This piece carries the rolling head of a blasting robot and joins it to its gear. Datum: the floor of the round seat machined 2 deep into the front face of the forearm, positive toward the head.

- A crossed-roller bearing's inner ring, bore 80, reaches from -4 to 12. Behind it lies a 1 mm shim, and at -5 the gear's output, with eight M8 threads on a circle of 62 and a centring tube of 36 that ends at 0.
- A shaft seal for 95 runs from 32.5 to 44.5, where its housing ends.
- A flat guard disc, 10 thick, must turn 0.5 before that housing. The head's rear plate follows it. Both have a bore of 44 and the same eight holes.

The inner ring must be clamped. A cable passes through the middle. Torque peaks at 400 N m, bending at 0.5 kN m; the head turns at up to 180° a second in abrasive dust. 20 a year.

Bearing, seal and head must share one axis, so all their seats are on one turned piece, ground after hardening. 42CrMo4 takes a hard surface under the seal's lip, where dust would score soft steel.

- The bearing seat is 80.01, a light press, and starts at -3.5. It ends 0.5 short of the ring's rear face, so the shoulder at 12 clamps the ring and not the hub's own end.
- The seal runs on 95, up to a face at 45. That ground face sets the guard disc's place, and so its gap of 0.5.
- A spigot of 43.95 goes on to 59: through the disc and 4 into the head's plate.

The bore of 36 fits the gear's tube and passes the cable. Eight through holes of 9 let long M8 screws clamp the whole stack. By friction they hold 8 x 30 kN x 0.15 x 0.031 m = 1.1 kN m, against 400 N m.

CAD program (CadQuery, mm):

```python
"""Roll hub."""

import cadquery as cq

CLEAR = {3: 3.4, 4: 4.5, 5: 5.5, 6: 6.6, 8: 9, 10: 11, 12: 13.5, 14: 16, 16: 17.5}
LEAD_IN = 1
RUN = 0.05
TIGHT = 0.02
ROLL_BEARING, ROLL_RECESS, ROLL_SEAL, ROLL_GAP = (80, 120, 16), 4, (95, 115, 12), 55  # crossed rollers RB 8016
ROLL_RING_H = 44.5
ROLL_PILOT = 36
HEAD_PILOT = 44
SHOT_GAP = 0.5

start, shoulder, face, end = 0.5 - ROLL_RECESS, ROLL_BEARING[2] - ROLL_RECESS, ROLL_RING_H + SHOT_GAP, ROLL_GAP + 4
seat_r = (ROLL_BEARING[0] + TIGHT / 2) / 2
seal_r = ROLL_SEAL[0] / 2
head_r = (HEAD_PILOT - RUN) / 2
bore_r = ROLL_PILOT / 2

# A turned piece with a lead-in on every edge that stands out.
hub = (
    cq.Workplane("XZ")
    .polyline([
        (bore_r + LEAD_IN, start),
        (seat_r - LEAD_IN, start),
        (seat_r, start + LEAD_IN),
        (seat_r, shoulder),
        (seal_r - LEAD_IN, shoulder),
        (seal_r, shoulder + LEAD_IN),
        (seal_r, face - LEAD_IN),
        (seal_r - LEAD_IN, face),
        (head_r, face),
        (head_r, end - LEAD_IN / 2),
        (head_r - LEAD_IN / 2, end),
        (bore_r + LEAD_IN / 2, end),
        (bore_r, end - LEAD_IN / 2),
        (bore_r, start + LEAD_IN),
    ])
    .close()
    .revolve(360, (0, 0), (0, 1))
)

bolt_holes = (
    cq.Workplane("XY", origin=(0, 0, start - 1))
    .polarArray(62 / 2, 22.5, 360, 8)
    .circle(CLEAR[8] / 2)
    .extrude(end - start + 2)
)

result = hub.cut(bolt_holes)
```
